This plate sets the 24 equal steps of a hand-turned dividing head, within 30 seconds of arc. Sizes are in mm; the datum is its front face, which runs on the housing's thrust land, 140 to 156 across.

- **Spindle:** tail 91.997 across. The journal's end, flat out to 138, lies 0.485 in front of the land when the spindle is pushed back. End float must be 0.015 and adjustable for wear. Six M8 threads on a 112 circle, one in line with the plunger.
- **Plunger:** 20 round, centred 8 behind the datum. Its wedge nose, 10° a side, is 8.88 wide at the tip, which seats at 82 radius.
- **Mask:** 2 thick, 177.5 across, lies flat behind on two 8 mm dowels held in the plate, on the 112 circle, square to the plunger. A cover stops it 16.1 behind the datum.

The housing's room is 184 across. Torque reaches 200 N m, and oil and some coolant get in. We need 600 a year.

At 85 mm radius, 30 seconds of arc is 85 × 30 / 206,265 = 0.012 mm, and a smaller plate would leave less. So the rim is 176 mm across, just inside the mask's 177.5 mm.

The 24 notches are 11 mm wide at the rim and taper 10 degrees a side like the nose. They are 10 mm deep, and the nose goes in 6 mm, so the flanks seat before the tip can touch the bottom. A torque of 200 N m puts 200 / 0.085 = 2.35 kN on a flank of about 6 × 14 mm, or 28 MPa.

The plate is turned from 16MnCr5 and the notches are milled. Case-hardening then gives them a surface that resists the plunger's wear, and grinding removes the distortion.

A raised seat, 0.5 mm high, meets the journal. Grinding it lower reduces the end float, at assembly and again after wear. Counterbores 8.5 mm deep sink the M8 heads, so the mask lies flat.

CAD program (FreeCAD, mm):

```python
"""Master plate. z = 0 is the face that runs on the housing."""

import FreeCAD as App
import Part
from FreeCAD import Vector
from math import radians, tan

CAP_SCREW = {3: (3.4, 6, 3), 5: (5.5, 10, 5.5), 8: (9, 14, 8.5), 10: (11, 17.5, 10.5)}  # hole, counterbore, its depth
TAIL_D = 92
PLATE_D = 176
PLATE_T = 14
PLATE_PCD = 112
PLATE_SEAT_D, PLATE_SEAT_H = 138, 0.5  # this raised seat is ground down to set the end float, and again to take up wear
DOWEL_D = 8
DOWEL_ANGLE = 90
NOTCHES, NOTCH_W, NOTCH_DEPTH, NOTCH_ROUND, WEDGE = 24, 11, 10, 2.7, 10


def slope(angle):
    return tan(radians(angle))


def chamfered(points):
    """The corners (r, z) of a turned section; a third number is a chamfer."""
    corners = []
    for before, (r, z, *size), after in zip(points[-1:] + points, points, points[1:] + points[:1]):
        corner = Vector(r, 0, z)
        for other in (before, after) if size else ():
            corners.append(corner + (Vector(other[0], 0, other[1]) - corner).normalize() * size[0])
        corners += [] if size else [corner]
    return corners


def turned(points):
    corners = chamfered(points)
    section = Part.Face(Part.makePolygon(corners + corners[:1]))
    return section.revolve(Vector(0, 0, 0), Vector(0, 0, 1), 360)


def polar(shape, count, start=0):
    """Copies of a shape, evenly spaced around the z axis."""
    return [shape.rotated(Vector(0, 0, 0), Vector(0, 0, 1), start + i * 360 / count) for i in range(count)]


def screw_hole(size, position):
    """A counterbored hole that goes up from its position."""
    hole, bore, depth = CAP_SCREW[size]
    return Part.makeCylinder(hole / 2, 2 * PLATE_T, position).fuse(Part.makeCylinder(bore / 2, depth, position))


def notch_width(radius):
    return NOTCH_W - 2 * (PLATE_D / 2 - radius) * slope(WEDGE)


def notch():
    """A tapered notch in the rim, on +x."""
    root, mouth = PLATE_D / 2 - NOTCH_DEPTH, PLATE_D / 2 + NOTCH_DEPTH
    points = [Vector(r, side * notch_width(r) / 2, -PLATE_T) for r, side in ((root, 1), (root, -1), (mouth, -1), (mouth, 1))]
    gap = Part.Face(Part.makePolygon(points + points[:1])).extrude(Vector(0, 0, 2 * PLATE_T))
    corners = [e for e in gap.Edges if e.BoundBox.ZLength > PLATE_T and e.CenterOfMass.x < PLATE_D / 2]
    return gap.makeFillet(NOTCH_ROUND, corners)


PLATE = [
    (TAIL_D / 2, PLATE_SEAT_H, 0.5), (PLATE_SEAT_D / 2, PLATE_SEAT_H), (PLATE_SEAT_D / 2, 0),
    (PLATE_D / 2, 0, 0.5), (PLATE_D / 2, -PLATE_T, 0.5), (TAIL_D / 2, -PLATE_T, 0.5),
]

dowel = Part.makeCylinder(DOWEL_D / 2, 2 * PLATE_T, Vector(PLATE_PCD / 2, 0, -PLATE_T))
screw = screw_hole(8, Vector(PLATE_PCD / 2, 0, -PLATE_T))

plate = turned(PLATE)
plate = plate.cut(polar(notch(), NOTCHES))
plate = plate.cut(polar(dowel, 2, DOWEL_ANGLE) + polar(screw, 6))

result = plate
Part.show(result)
```
